- Carries the turn of a swing handle's lever through a cabinet door to the lock's pinion.
- Datum: the door's outer face; z outward.
- Bearings: bores of 10 at z 0 to 3 and z −1.5 to −7.5. The outer one's face, at z 3, takes thrust.
- Pinion: z −8.4 to −16.4, bore 10 with flats 7 apart, held by an M4 screw and washer.
- Lever: hinged on a 3 pin at z 18, in a pocket 14.2 wide whose floor is 4.5 from the pin. Raised 30°, its heel must rest on a flat stop at z 6.5.
- A spring round the pin throws the lever out: coil 6 across and 6.3 long, with one leg of 1 wire pointing inward.
- Room round the lever's foot: 31 across.
- Load: 150 N on the lever, 87 from the axis, makes 13 N·m.
- Turns 90°. 300 needed yearly.

The flats are the hardest-worked place. They are 7.1 wide and 7.8 long, and 13 N·m presses their edges with 3 × 13,000 / (2 × 3.56² × 7.8) = 197 MPa. Mild steel would be near yield, so the spindle is 42CrMo4, tempered to 30 HRC. It is turned from bar, then fork and flats are milled, and it is zinc plated.

- **Shaft:** 9.95 in bores of 10. It ends 0.2 short of the pinion's face, so the screw clamps the pinion against the shoulder.
- **Collar:** 22 across, from z 3 to 6.5. Its underside takes the thrust and its top is the raised lever's stop.
- **Fork:** 14 wide for the 14.2 pocket. Its end is rounded to radius 4 about the pin, so it clears the pocket's floor by 0.5 at every angle.
- **Spring:** a slot 7 wide takes the coil, and a 1.1 hole below holds its leg.
- **Pin hole:** 3.2, so the lever swings freely.

CAD program (OpenSCAD, mm):

```openscad
// Handle spindle.

$fn = 96;
eps = 0.01;

SKIN_T = 1.52;
PITCH = 0.7;  // M4
COAT = 0.07;  // powder, on each face of the door

SEAT_FLOOR = 3;
LEVER_T = 12;
PIVOT_H = 18;
LEVER_FACE = PIVOT_H + LEVER_T / 2;
SPINDLE_D = 10;
SPINDLE_PLAY = 0.05;
SPINDLE_FLATS = 7;
COLLAR_D = 22;
COLLAR_TOP = 6.5;
FORK_W = 14;
FORK_T = 8;
FORK_SLOT = 7;
FORK_ROOT = 14;
PIVOT_D = 3;
PIVOT_PLAY = 0.2;
SPINDLE_CHAMFER = 0.5;
SPINDLE_THREAD = 8.5;
SPINDLE_DRILL = 10.5;
SPRING_WIRE = 1;
SPRING_R = 2.5;
SPRING_COILS = 5.25;
SPRING_LEGS = [12, 8];
SPRING_X = SPRING_COILS * SPRING_WIRE / 2;
SPRING_HOLE = SPRING_WIRE + 0.1;
SPRING_HOLE_END = PIVOT_H - SPRING_LEGS[1] - 1;
CASE_T = 6;
GEAR_T = 8;
WAVE_GAP = 0.7;
GEAR_IN = CASE_T + WAVE_GAP + 2 * COAT;
ROD_IN = GEAR_IN + GEAR_T;
SPINDLE_SHOULDER = -SKIN_T - GEAR_IN;
SPINDLE_END = -SKIN_T - ROD_IN + 0.2;

// Collar and spindle, with the chamfer at the spindle's end
module turned() {
    r = (SPINDLE_D - SPINDLE_PLAY) / 2;
    rotate_extrude()
        polygon([
            [0, SPINDLE_END],
            [r - SPINDLE_CHAMFER, SPINDLE_END],
            [r, SPINDLE_END + SPINDLE_CHAMFER],
            [r, SEAT_FLOOR],
            [COLLAR_D / 2, SEAT_FLOOR],
            [COLLAR_D / 2, COLLAR_TOP],
            [0, COLLAR_TOP]
        ]);
}

module flats() {
    for (side = [0, 180])
        rotate([0, 0, side])
            translate([-SPINDLE_D / 2, (SPINDLE_FLATS - SPINDLE_PLAY) / 2, SPINDLE_END - eps])
                cube([SPINDLE_D, SPINDLE_D, SPINDLE_SHOULDER - SPINDLE_END + eps]);
}

module fork() {
    rotate([90, 0, 90])
        linear_extrude(FORK_W, center = true) {
            translate([-FORK_T / 2, COLLAR_TOP - eps])
                square([FORK_T, PIVOT_H - COLLAR_TOP + eps]);
            translate([0, PIVOT_H])
                circle(d = FORK_T);
        }
}

difference() {
    union() {
        difference() {
            turned();
            flats();
        }
        fork();
    }

    // Slot for the spring's coil
    translate([-FORK_SLOT / 2, -FORK_T / 2 - eps, FORK_ROOT])
        cube([FORK_SLOT, FORK_T + 2 * eps, LEVER_FACE - FORK_ROOT]);

    // Pivot
    translate([0, 0, PIVOT_H])
        rotate([90, 0, 90])
            cylinder(d = PIVOT_D + PIVOT_PLAY, h = FORK_W + 2 * eps, center = true);

    // Spring leg
    translate([SPRING_X, SPRING_R, SPRING_HOLE_END])
        cylinder(d = SPRING_HOLE, h = FORK_ROOT - SPRING_HOLE_END + eps);

    // Thread and its drill
    translate([0, 0, SPINDLE_END - eps]) {
        cylinder(d = 4, h = SPINDLE_THREAD + eps);
        cylinder(d = 4 - PITCH, h = SPINDLE_DRILL + eps);
    }
}
```
